The battery of a toy quadcopter is a closed module that the user pulls out of the tail. This is its lower half, and it also forms the lower tail end of the craft.

Datum: y = 0 at the module's front wall, toward the tail; z up from the ground.
- It slides on a deck at z = 11.8, between guides 20 mm apart, into a fuselage that ends at y = 57.
- There the fuselage is 27 mm wide, with its belly at z = 2.8 and corners of 5.2 mm. The tail should continue this outline, to y = 90 at most.
- Each flank, 0.9 mm thick, has a window whose rear edge is at y = 54.7. The module must latch there and come free by a pinch.
- The upper half meets it at z = 15.8 and must stay closed for good.
- The cell is 17 x 52 x 8 mm, taped in by a pad 16 mm long, and gets warm.
- A socket, 9.4 mm wide and 4.2 mm deep, sits in the upper half's front wall and stands on this half at z = 15.8.

The pinch latch shapes this part. A clip runs along each side of the tail, rooted at y = 76, with its barb 21.6 mm further forward. It is 1.8 mm thick, and the barb has to move in by about 0.7 mm, so pushing the module in strains the root by only 0.4%. A pinch acts on the grip ribs, about 10 mm from the root, and takes 0.7% for the same movement. A rib on each clip meets the case after 0.75 mm, which holds a hard pinch to about 1.4%. ABS yields at some 2%, so the clip isn't overbent, but the margin is modest.

The case is 19.6 mm wide with 0.9 mm walls, which leaves 17.8 mm for the cell. Slots in the floor let heat out, except under the tape.

For a joint that stays closed I weld the halves ultrasonically. The rim is moulded with small ridges, 0.5 mm wide and 0.3 mm high, that melt into a bead inside the seam. The program draws the part as moulded, with the ridges, because a mould cut from the welded shape would leave the rim flat, with nothing to start the melt, and the joint wouldn't be sound. To show the part in the finished module, set welded to True, which puts the bead in place of the ridges. Three pegs place the upper half and end the cell's pocket. The front lower edge is bevelled to find the deck.

The part in CadQuery (millimetres):

```python
"""Battery tray, drawn as moulded. For the part as welded, set welded to True."""

import math
import cadquery as cq

SIDES = (1, -1)
WALL = 0.9
DRAFT = 0.6
HALF = 13.5
SEAM = 15.8
SHELL_END = 57
TAIL = 82
GRILLE_PITCH = 3.1
GRILLE_W = 2
HINGE_X = 8.2
HINGE_Z = 8
BELLY_R = 5.2
BELLY = HINGE_Z - BELLY_R
FLOOR = BELLY + WALL
RAIL_END = 60.5
CELL_L = 52
CELL_FRONT = 8.8
CELL_Y, CELL_PLAY = CELL_FRONT + CELL_L / 2, 0.5
CASE_HALF, CASE_WALL, CASE_FRONT, CASE_LOW, CASE_R = 9.8, WALL, 0, 11.9, 1.2
CELL_TAPE = (12, 16, 0.5)
CASE_VENT_Y, CASE_VENT_PITCH, CASE_VENTS, CASE_VENT_W, CASE_VENT_L = 11, 3.3, 14, 2.2, 14
CAP_GRILLE = (66, 5, 12)
CAP_FRONT, CAP_R = SHELL_END + 0.05, 3
CASE_POST_D, DIRECTOR_W, DIRECTOR_H, FLASH_T = 3.1, 0.5, 0.3, 0.2
CASE_PEGS = (*((side * 7.8, CELL_FRONT - CELL_PLAY - CASE_POST_D / 2) for side in SIDES), (0, CELL_FRONT + CELL_L + CELL_PLAY + CASE_POST_D / 2))
CLIP_ROOT = 76
CLIP_TIP = 51.8
CLIP_CATCH = 54.4
CLIP_LOW = 12.2
CLIP_HIGH = 15.5
CLIP_T = 1.8
CLIP_BARB = 0.9
CLIP_STOP_Y = 63
CLIP_STOP_GAP = 0.75
CONTACT_PITCH = 3


def prism(sketch, z0, z1, draft=DRAFT):
    """Extrudes a plan from z0 to z1, narrowing on its way."""
    return cq.Workplane("XY", origin=(0, 0, z0)).placeSketch(sketch).extrude(z1 - z0, taper=draft)


def plan(xs, ys, radius=0, corners=None):
    sketch = cq.Sketch().rect(abs(xs[1] - xs[0]), abs(ys[1] - ys[0]))
    if radius:
        sketch = sketch.vertices(corners).fillet(radius)
    return sketch.moved(cq.Location((sum(xs) / 2, sum(ys) / 2, 0)))


def about(middle, width):
    return middle - width / 2, middle + width / 2


def rib(xs, ys, z0, z1, draft=DRAFT, radius=0):
    """A rib or pocket with its root or mouth at z0."""
    return prism(plan(xs, ys, radius), z0, z1, draft)


def post(x, y, d, z0, z1, draft=DRAFT):
    """A boss from z0 to z1, where it is d across."""
    root = d / 2 + abs(z1 - z0) * math.tan(math.radians(draft))
    cone = cq.Solid.makeCone(root, d / 2, abs(z1 - z0), cq.Vector(x, y, z0), cq.Vector(0, 0, z1 - z0))
    return cq.Workplane(obj=cone)


def along_y(sketch, y0, y1):
    """Extrudes a section (x, z) from y0 to y1."""
    return cq.Workplane("XZ", origin=(0, y0, 0)).placeSketch(sketch).extrude(y0 - y1)


def along_x(sketch, x0, x1):
    """Extrudes a section (y, z) from x0 to x1."""
    return cq.Workplane("YZ", origin=(x0, 0, 0)).placeSketch(sketch).extrude(x1 - x0)


def outline(*corners):
    return cq.Sketch().polygon([*corners, corners[0]])


def belly(inset=0):
    top, radius = SEAM + (1 if inset else 0), BELLY_R - inset
    bend = radius * math.sqrt(0.5)
    return (
        cq.Workplane("XZ", origin=(0, CAP_FRONT, 0))
        .moveTo(inset - HALF, top)
        .lineTo(HALF - inset, top)
        .lineTo(HINGE_X + radius, HINGE_Z)
        .threePointArc((HINGE_X + bend, HINGE_Z - bend), (HINGE_X, HINGE_Z - radius))
        .lineTo(-HINGE_X, HINGE_Z - radius)
        .threePointArc((-HINGE_X - bend, HINGE_Z - bend), (-HINGE_X - radius, HINGE_Z))
        .close()
        .extrude(CAP_FRONT - TAIL)
    )


def cap_plan(inset=0):
    return plan(about(0, 2 * (HALF + 0.3 - inset)), (CAP_FRONT + inset, TAIL - inset), CAP_R - inset, ">Y")


def clip(side):
    """The pinch arm, and its nose with the barb."""
    outer, inner, step = HALF - 0.1, HALF - 0.1 - CLIP_T, HALF - WALL - 0.2
    arm = ((outer, CAP_FRONT + 0.3), (inner, CAP_FRONT + 0.3), (inner, CLIP_ROOT + 0.5), (outer, CLIP_ROOT + 0.5))
    nose = ((step, CAP_FRONT + 3), (step, CLIP_TIP + 1.2), (step - 0.4, CLIP_TIP),
            (step - 1.15, CLIP_TIP), (step - 1.3, CAP_FRONT + 1.4), (inner + 0.1, CAP_FRONT + 3))
    barb = ((step - 0.8, CLIP_CATCH), (step + CLIP_BARB, CLIP_CATCH), (step + CLIP_BARB, CLIP_CATCH - 0.5),
            (step - 0.2, CLIP_TIP), (step - 0.8, CLIP_TIP))
    body = prism(outline(*((side * x, y) for x, y in arm)), CLIP_HIGH, HINGE_Z)
    for corners in (nose, barb):
        body = body.union(prism(outline(*((side * x, y) for x, y in corners)), CLIP_HIGH, CLIP_LOW))
    return body


def weld_section(face, outward, welded):
    """On a wall whose inner face is at face: the energy director, or the flash that it gives."""
    if welded:
        return plan((face - outward * FLASH_T, face + outward * FLASH_T), (SEAM - DIRECTOR_W * DIRECTOR_H / 2 / FLASH_T, SEAM))
    middle = face + outward * WALL / 2
    return outline(*((x, SEAM) for x in about(middle, DIRECTOR_W)), (middle, SEAM + DIRECTOR_H))


def tray_room():
    room = belly(WALL).intersect(prism(cap_plan(WALL), SEAM, BELLY))
    for side in SIDES:
        room = room.cut(rib((side * (CASE_HALF - CASE_WALL - 0.25), side * 20), (SHELL_END - 5, CLIP_ROOT + 1.6), BELLY, SEAM))
    return room.union(rib(about(0, 2 * (CASE_HALF - CASE_WALL)), (CASE_FRONT + CASE_WALL, CASE_PEGS[2][1]), SEAM, CASE_LOW + CASE_WALL))


welded = False  # the mould needs the energy directors on the rim

floor = CASE_LOW + CASE_WALL
tray = belly().intersect(prism(cap_plan(), SEAM, BELLY))
for side in SIDES:
    tray = tray.cut(rib((side * (CASE_HALF - 0.15), side * 20), (SHELL_END - 5, CLIP_ROOT + 0.15), BELLY, SEAM))
tray = tray.union(rib(about(0, 2 * CASE_HALF), (CASE_FRONT, CAP_FRONT + 2), SEAM, CASE_LOW, radius=CASE_R))
tray = tray.cut(tray_room())
tray = tray.cut(along_x(outline((CASE_FRONT - 1, CASE_LOW + 1.5), (CASE_FRONT - 1, CASE_LOW - 1), (CASE_FRONT + 1.5, CASE_LOW - 1)), -HALF, HALF))  # lead-in

# Slots that let the cell's heat out; none where its tape lies
for y in (CASE_VENT_Y + k * CASE_VENT_PITCH for k in range(CASE_VENTS)):
    if abs(y - CELL_Y) > (CELL_TAPE[1] + CASE_VENT_W) / 2:
        tray = tray.cut(rib(about(0, CASE_VENT_L), about(y, CASE_VENT_W), CASE_LOW, floor, 3, 0.8))

grille_y, slots, length = CAP_GRILLE
for k in range(slots):
    tray = tray.cut(rib(about(0, length), about(grille_y + k * GRILLE_PITCH, GRILLE_W), BELLY - 1, FLOOR + 0.1, 2, 0.7))

for side in SIDES:  # pinch clips with their overtravel stops and grip ribs, and ribs under the socket
    tray = tray.union(clip(side))
    tray = tray.union(rib((side * (CASE_HALF + CLIP_STOP_GAP), side * (HALF - 1)), about(CLIP_STOP_Y, 1.4), CLIP_HIGH, CLIP_LOW))
    for k in range(4):
        tray = tray.union(post(side * (HALF - 0.45), RAIL_END + 2.5 + 1.8 * k, 1.1, CLIP_HIGH, HINGE_Z + 1))
    tray = tray.union(rib(about(side * CONTACT_PITCH, WALL + 0.1), (CASE_FRONT + 0.5, CASE_FRONT + 4), floor, SEAM))

for x, y in CASE_PEGS:  # they locate the lid and end the cell's pocket
    tray = tray.union(post(x, y, CASE_POST_D - 0.7, floor if y < SHELL_END else FLOOR, SEAM))
    tray = tray.union(post(x, y, 1.1, SEAM, SEAM + 1.5, 2))

for side in SIDES:
    tray = tray.union(along_y(weld_section(side * (CASE_HALF - CASE_WALL), side, welded), CASE_FRONT + 2 * CASE_R, CAP_FRONT))
tray = tray.union(along_x(weld_section(TAIL - WALL, 1, welded), *about(0, 2 * (HALF - CAP_R))))

result = tray
```
